- Closes the right side, seen from the front, of a tracked pool cleaner and carries its drive. Positions (rear,up) from the floor midway between the lower axles; Z outward from the centre plane; mm.
- Body: rim at Z71; 8 mm bosses at (-42.5,58.5), (-7,141), (61,127), (18,24). Above height 92 its drum wall, R81.4 about (10,96), stops at Z56.
- 3.9 mm journals: turbine (10,78), shoulder Z62.9; cam shaft (-34,112), shoulder Z69.75. A 6 mm pin at (0.1,104.2) ends at Z65.3.
- A rocker swings 8.2° about the turbine axis, anticlockwise seen from outside, from the places given here. Its 11 mm gear tube at (40.3,95.5) and 7 mm posts at (-29.7,76.8), (55.6,71.6), (39.5,113.3) pass through. Its 6 mm spring rests at (-24.1,49.7), Z67.6.
- Drive wheel's sleeve: bore 10, at (19,127), Z76.6 to 103.1.
- Wheel hubs, 29.1 mm, pass at (±77.5,31).
- Cover rests at Z107 on (±50,50), (19,127).
- Track: inner edge Z74, R25 round the lower axles.
- Track pull 73 N. Flooded, chlorine, sun.
- 20,000 yearly.

Nearly everything here lies along Z, so one ASA injection moulding drawn in that direction forms the shaft seats, slots and posts together and keeps the gear centres in one piece. ASA stands the sun.

- A 2.5 mm plate closes the body, and a rim on it completes the drum from Z56.4.
- Sockets of 8.2 mm over the body's bosses locate the frame; the screws only clamp.
- The turbine bush sits in a 10 mm boss that is also the rocker's pivot, so both share one axis.
- Three slots, 7.6 mm wide, guide the rocker's posts. Their ends stop it 0.8° past either mesh.
- The wheel sleeve presses on four ribs, which need less accuracy than a full cylinder.
- The 6 mm pin enters a tapered guide, then a 6.15 mm seat, so it finds its way in blind.
- Lobes of R27 stand 2 mm above the track's inner face and guide its edge.
- A 10 mm port floods the gear bay.

CAD program (build123d, mm):

```python
"""Right frame."""

import math
from functools import cache
from build123d import *

RIGHT = 1
DRAFT = 0.6
SLOPE = math.tan(math.radians(DRAFT))
WALL = 2.5
LEAD = 0.4  # lead-in of bores and spigots


def polar(centre, radius, angle):
    return centre + Vector(radius, 0).rotate(Axis.Z, angle)


def heading(start, end):
    return math.degrees(math.atan2(end.Y - start.Y, end.X - start.X))


def corner(a, b, opposite):
    """The angle between the sides a and b of a triangle."""
    return math.degrees(math.acos((a * a + b * b - opposite * opposite) / (2 * a * b)))


AXLE_HEIGHT = 31
WHEELBASE = 155
FRONT, REAR = Vector(-WHEELBASE / 2, AXLE_HEIGHT), Vector(WHEELBASE / 2, AXLE_HEIGHT)
TOP = Vector(19, 127)
TOP_R = 51.5
TRACK_MID = 92
WHEEL_WIDTH = 28
WHEEL_IN, WHEEL_OUT = TRACK_MID - WHEEL_WIDTH / 2, TRACK_MID + WHEEL_WIDTH / 2
WHEEL_PLAY = 0.4  # on each side of a top wheel
DRUM, DRUM_R = Vector(10, 96), 83
HOOD, HOOD_R = Vector(-71.5, 77.5), 14.5
SHELF = HOOD.Y + HOOD_R
ROLLER_ROOM = 33
SOLE, SOLE_HALF = 8, 48
STEP = 1
BAND_AT = 56
PLATE_IN = 71
PLATE_OUT = PLATE_IN + WALL
WEB_IN = 24  # the web is the side wall of the turbine chamber
TURBINE = Vector(10, 78)
SCREW_D = 3.5
PILOT = 2.8
PILOT_DEPTH = 12
CLEAR = 3.9
BOSS, BOSS_CORE, SOCKET, SOCKET_BORE, SOCKET_DEPTH = 8, 5, 11.6, 8.2, 2
FRAME_SCREWS = [Vector(-42.5, 58.5), Vector(-7, 141), Vector(61, 127), Vector(18, 24)]
PRESS = 0.08
SLIP = 0.15
TOP_BUSH, BIG_BUSH, SMALL_BUSH, BUSH_LENGTH = (12, 14, 20, 1), (6, 8, 12, 1), (4, 5.5, 9.5, 0.75), 6  # bore, outside, flange, its thickness
TOP_SEAT, BIG_SEAT, SMALL_SEAT = (size[1] - PRESS for size in (TOP_BUSH, BIG_BUSH, SMALL_BUSH))
LAY_PIN, LAY_PIN_LENGTH, LAY_BOSS, LAY_GRIP = 6, 40, 9.6, 5
END_PLAY = 0.2
SHAFT_PLAY = 0.5  # at each end of the turbine and cam shafts: the mouldings' scatter and cold water take 0.86 of the two at worst
MODULE = 1
PINION_Z, TIMING_Z, WHEEL_Z, RING_Z, SUN_Z = 14, 42, 56, 90, 52
PINION_WIDTH = 6
TIMING_GEARS = 5
TIMING_STEP = 4
TIMING_SPAN, WHEEL_SPAN = MODULE * (PINION_Z + TIMING_Z) / 2, MODULE * (PINION_Z + WHEEL_Z) / 2
DRIVE_PINION_AT = 56.7
TIMING_PINION_AT = DRIVE_PINION_AT - PINION_WIDTH
TIMING_AT = [TIMING_PINION_AT - END_PLAY + TIMING_STEP * (1 - k) for k in range(TIMING_GEARS)]  # outer faces
CAM = Vector(-34, 112)
LAY = polar(TURBINE, TIMING_SPAN, heading(TURBINE, CAM) - corner((CAM - TURBINE).length, TIMING_SPAN, WHEEL_SPAN))
LAY_PIN_AT = WEB_IN + 1.3
FORWARD, REVERSE = (heading(TURBINE, TOP) - corner((TOP - TURBINE).length, WHEEL_SPAN, MODULE * z / 2) for z in (RING_Z - PINION_Z, SUN_Z + PINION_Z))
SWING = REVERSE - FORWARD
OVERRUN = 0.8
SWING_AXIS = polar(TURBINE, WHEEL_SPAN, FORWARD)
CAM_BASE, NOSE_R, NOSE_ARM, NOSE_STEM = 23, 2, 42, 10.5
NOSE = polar(TURBINE, NOSE_ARM, heading(TURBINE, CAM) + corner((CAM - TURBINE).length, NOSE_ARM, CAM_BASE + NOSE_R))
ELBOW = polar(NOSE, NOSE_STEM, heading(CAM, NOSE))
ARM_ANGLE = heading(TURBINE, ELBOW)
ROCKER_IN = 64.4
ROCKER_MID = 67.6
PIVOT = 10
SWING_TUBE = 11
GUIDE_POST = 7
GUIDE_PLAY = 0.3
GUIDE_ARM = 46
GUIDES = [ELBOW, *(polar(TURBINE, GUIDE_ARM, FORWARD + angle) for angle in (-38, 20))]
SPRING_FITTED = 20
SPRING_ARM, SPRING_OFFSET, SPIGOT, SPRING_LUG = 35, 7.2, 4, (9, 3)
SPRING_TOP = polar(polar(TURBINE, SPRING_ARM, ARM_ANGLE), SPRING_OFFSET, ARM_ANGLE + 90)
SPRING_FOOT = polar(SPRING_TOP, SPRING_FITTED, ARM_ANGLE + 90)
TURBINE_SHOULDER = DRIVE_PINION_AT + PINION_WIDTH + END_PLAY
TURBINE_BUSH_AT = TURBINE_SHOULDER + SHAFT_PLAY + SMALL_BUSH[3]
LOBE_R, SPIGOT_HOLE = 27, 30.6  # the frame's edge guides the track from inside
SIDE_PORT, SIDE_PORT_D = Vector(-54, 120), 10
COVER_SCREWS = [Vector(-50, 50), Vector(50, 50)]
COVER_IN = WHEEL_OUT + 1
POST_TOP = COVER_IN
TOP_SLEEVE_BORE = 10
TOP_SLEEVE_LENGTH = 26.5
TOP_POST_RIB = 1.8
TOP_COLLAR = 17
TOP_COLLAR_AT = WHEEL_IN - TOP_BUSH[3] - WHEEL_PLAY
THRUST_AT = TOP_COLLAR_AT + TOP_SLEEVE_LENGTH
ORIGIN = Vector(0, 0)


def wrap(circles, grow=0):
    """Arcs and straights round circles (centre, radius) that are listed anticlockwise."""
    count = len(circles)
    normals = [heading(a, b) - math.degrees(math.acos((p - q) / (b - a).length)) for (a, p), (b, q) in zip(circles, circles[1:] + circles[:1])]
    edges = []
    for k, (centre, radius) in enumerate(circles):
        start, end = normals[k - 1], normals[k]
        following, its_radius = circles[(k + 1) % count]
        edges.append(Edge.make_three_point_arc(*(polar(centre, radius + grow, a) for a in (start, start + (end - start) % 360 / 2, end))))
        edges.append(Edge.make_line(polar(centre, radius + grow, end), polar(following, its_radius + grow, end)))
    return edges


def hull(circles, grow=0):
    return Face(Wire(wrap(circles, grow)))


def patch(*points):
    face = Face(Wire.make_polygon(points))
    return face if face.normal_at().Z > 0 else Face(Wire.make_polygon(points[::-1]))


def oblong(x0, x1, y0, y1):
    return patch((x0, y0), (x1, y0), (x1, y1), (x0, y1))


def disc(centre, radius):
    return Face(Wire.make_circle(radius, Plane(centre)))


def prism(outline, start, end, taper=DRAFT):
    """The outline at height start, drawn to height end and narrowing by the taper on its way."""
    with BuildPart() as solid:
        extrude([face if face.normal_at().Z > 0 else -face for face in outline.faces()], amount=abs(end - start))
        if taper:
            draft(solid.faces().filter_by(lambda face: abs(face.normal_at().Z) < 0.5), Plane.XY, taper)
        if end < start:
            mirror(about=Plane.XY, mode=Mode.REPLACE)
    return Pos(0, 0, start) * solid.part


def turned(profile, centre=ORIGIN):
    """The profile (radius, height) turned about Z."""
    with BuildPart() as solid:
        with BuildSketch(Plane.XZ):
            add(patch(*profile))
        revolve(axis=Axis.Z)
    return Pos(centre) * solid.part


def post(centre, diameter, root, tip, lead=0, taper=DRAFT):
    """A round boss or core pin that has its diameter at the tip and widens toward the root."""
    way, radius = math.copysign(1, tip - root), diameter / 2
    end = [(radius, tip - way * lead), (radius - lead, tip)] if lead else [(radius, tip)]
    return turned([(0, root), (radius + abs(tip - root) * math.tan(math.radians(taper)), root), *end, (0, tip)], centre)


def bore(centre, diameter, mouth, floor, lead=LEAD, through=False):
    """A straight seat or pin hole with a lead-in at its mouth, or at both ends."""
    way, radius = math.copysign(1, floor - mouth), diameter / 2
    end = [(radius, floor - way * lead), (radius + lead, floor)] if through else [(radius, floor)]
    return turned([(0, mouth), (radius + lead, mouth), (radius, mouth + way * lead), *end, (0, floor)], centre)


def pilot(centre, mouth, floor):
    """The hole in which a thread-forming screw cuts its thread."""
    way = math.copysign(1, floor - mouth)
    return turned([(0, mouth), (SCREW_D / 2, mouth), (PILOT / 2, mouth + way * LEAD), (PILOT / 2 - abs(floor - mouth) * SLOPE, floor), (0, floor)], centre)


def near(sketch, *points):
    return [sketch.vertices().sort_by_distance(p)[0] for p in points]


def tub_outline(grow):
    """Drum and sole, clear of both rollers."""
    half, sole = SOLE_HALF + grow, SOLE - grow
    with BuildSketch() as outline:
        add(disc(DRUM, DRUM_R + grow))
        add(patch((-half, sole), (half, sole), (half, AXLE_HEIGHT), REAR + Vector(-9, 10), (REAR.X - 9, HOOD.Y), HOOD + Vector(6, 6), HOOD, FRONT, (-half, AXLE_HEIGHT)))
        for axle in (FRONT, REAR):
            add(disc(axle, ROLLER_ROOM - grow), mode=Mode.SUBTRACT)
        fillet(near(outline, (half, sole), (-half, sole), (half, 2 * SOLE), (-half, 2 * SOLE)), 4 + grow)
        fillet(near(outline, (DRUM.X + DRUM_R - 6, AXLE_HEIGHT + ROLLER_ROOM)), 6 + grow)
    return outline.sketch


@cache
def body_outline(grow=0):
    """The tub, blended into the hood over the front roller."""
    with BuildSketch() as outline:
        add(disc(HOOD, HOOD_R + grow))
        add(disc(FRONT, ROLLER_ROOM - grow), mode=Mode.SUBTRACT)
        add(tub_outline(grow))
        fillet(near(outline, (HOOD.X, SHELF)), 6 - grow)
    return outline.sketch


def above_shelf(start, end, lift=0):
    return prism(oblong(-2 * DRUM_R, 2 * DRUM_R, SHELF + lift, 3 * DRUM_R), start, end)


BAND_R = DRUM_R - STEP - BAND_AT * SLOPE
BAND_IN = BAND_AT + 0.4


def arc_slot(point, diameter, play, overrun):
    """The slot in which a round post of the rocker swings, until it stops so far past either mesh."""
    radius, start = (point - TURBINE).length, heading(TURBINE, point)
    extra = overrun - math.degrees(play / radius)
    with BuildSketch() as slot:
        SlotArc(Edge.make_three_point_arc(*(polar(TURBINE, radius, start + turn) for turn in (-extra, SWING / 2, SWING + extra))), diameter + 2 * play)
    return slot.sketch


def spring_place(point):
    """A frame at one of the spring's seats: Y along the spring, toward the rocker."""
    return Pos(point) * Rot(0, 0, ARM_ANGLE + 180)


def spigot(way):
    return Pos(0, 0, ROCKER_MID) * Rot(-90 * way, 0, 0) * post(ORIGIN, SPIGOT, -1, SPIGOT, 1, 0)


def spring_window():
    return spring_place(SPRING_FOOT) * prism(oblong(-SPIGOT / 2 - 1, SPIGOT / 2 + 1, 0, SPIGOT + 1), PLATE_OUT, ROCKER_MID, 0)


@cache
def make_frame(side):
    with BuildPart() as frame:
        # The band that carries on the drum, with its rounded edge
        add(post(DRUM, 2 * (BAND_R - (PLATE_OUT - BAND_IN) * SLOPE), BAND_IN, PLATE_OUT))
        fillet(frame.edges().sort_by(Axis.Z)[-1], 3.5)
        add(turned([(0, BAND_IN), (BAND_R - 2.2, BAND_IN), (BAND_R - 2.4, PLATE_IN - 1), (BAND_R - 3.4, PLATE_IN), (0, PLATE_IN)], DRUM), mode=Mode.SUBTRACT)
        add(above_shelf(PLATE_IN, BAND_AT, 0.1) + prism(oblong(-2 * DRUM_R, 2 * DRUM_R, SHELF - 1, 3 * DRUM_R), PLATE_IN, PLATE_OUT, 0), mode=Mode.INTERSECT)
        # Plate: it closes tub and hood, and reaches out round both axles
        with BuildSketch(Plane.XY.offset(PLATE_IN)):
            add(body_outline(-PLATE_IN * SLOPE))
            add(oblong(-2 * DRUM_R, 2 * DRUM_R, SHELF - PLATE_IN * SLOPE, 3 * DRUM_R), mode=Mode.SUBTRACT)
            add(hull([(TOP, TOP_R - 16), (FRONT, LOBE_R), (REAR, LOBE_R)]))
        extrude(amount=WALL)
        for axle in (FRONT, REAR):
            add(bore(axle, SPIGOT_HOLE, PLATE_OUT, PLATE_IN), mode=Mode.SUBTRACT)
        # The port beside the track floods the gear bay
        add(bore(SIDE_PORT, SIDE_PORT_D, PLATE_OUT, PLATE_IN), mode=Mode.SUBTRACT)
        # Sockets that locate it on the body's bosses
        for at in FRAME_SCREWS:
            add(post(at, SOCKET, PLATE_IN, PLATE_IN - SOCKET_DEPTH))
            add(bore(at, SOCKET_BORE, PLATE_IN - SOCKET_DEPTH, PLATE_IN), mode=Mode.SUBTRACT)
            add(post(at, CLEAR, PLATE_IN, PLATE_OUT, taper=0), mode=Mode.SUBTRACT)
        # Posts for the cover; the top one carries the top wheel's sleeve on four ribs
        add(post(TOP, TOP_COLLAR, PLATE_OUT, TOP_COLLAR_AT))
        with BuildSketch(mode=Mode.PRIVATE) as ribs:
            Rectangle(TOP_COLLAR, TOP_POST_RIB)
            Rectangle(TOP_POST_RIB, TOP_COLLAR)
        add(post(TOP, TOP_SLEEVE_BORE + PRESS, PLATE_OUT, THRUST_AT - 1, LEAD, 0) & Pos(TOP) * prism(ribs.sketch, PLATE_OUT, THRUST_AT))
        for at in COVER_SCREWS + [TOP]:
            add(post(at, BOSS, PLATE_OUT, POST_TOP, LEAD))
            add(pilot(at, POST_TOP, POST_TOP - PILOT_DEPTH), mode=Mode.SUBTRACT)
            add(post(at, BOSS_CORE - 0.6, PLATE_IN, POST_TOP - PILOT_DEPTH - 2), mode=Mode.SUBTRACT)
        add(post(TOP, TOP_COLLAR - 2 * WALL, PLATE_IN, TOP_COLLAR_AT - WALL), mode=Mode.SUBTRACT)
        # Rocker pivot with the turbine shaft's bush, and the cam shaft's bush
        add(post(TURBINE, PIVOT, PLATE_IN, TURBINE_BUSH_AT, LEAD))
        add(bore(TURBINE, SMALL_SEAT, TURBINE_BUSH_AT, PLATE_IN), mode=Mode.SUBTRACT)
        add(post(CAM, PIVOT - 1, PLATE_OUT, PLATE_IN + BUSH_LENGTH))
        add(bore(CAM, SMALL_SEAT, PLATE_IN, PLATE_IN + BUSH_LENGTH), mode=Mode.SUBTRACT)
        # Slots for the rocker; the ends of the guide slots are its stops
        slots = [arc_slot(SWING_AXIS, SWING_TUBE, 0.75, 2 * OVERRUN), *(arc_slot(at, GUIDE_POST, GUIDE_PLAY, OVERRUN) for at in GUIDES)]
        add([prism(slot, PLATE_IN, PLATE_OUT, 0) for slot in slots], mode=Mode.SUBTRACT)
        # Spring seat
        add(spring_window(), mode=Mode.SUBTRACT)
        add(spring_place(SPRING_FOOT) * prism(oblong(-SPRING_LUG[0] / 2, SPRING_LUG[0] / 2, -SPRING_LUG[1], 0), PLATE_IN, ROCKER_IN - 0.5))
        add(spring_place(SPRING_FOOT) * spigot(1))
        if side == RIGHT:
            # Outer seat of the timing pin: a tapered guide, then a slip fit
            end = LAY_PIN_AT + LAY_PIN_LENGTH + END_PLAY
            add(post(LAY, LAY_BOSS, PLATE_IN, TIMING_AT[0] + END_PLAY))
            add(post(LAY, LAY_PIN + 0.3, TIMING_AT[0], end - LAY_GRIP, taper=3), mode=Mode.SUBTRACT)
            add(bore(LAY, LAY_PIN + SLIP, end - LAY_GRIP, end, lead=0.05), mode=Mode.SUBTRACT)
            add(post(LAY, BOSS_CORE, PLATE_OUT, end + 2), mode=Mode.SUBTRACT)
        else:
            mirror(about=Plane.XY, mode=Mode.REPLACE)
    return frame.part


result = make_frame(RIGHT)
```
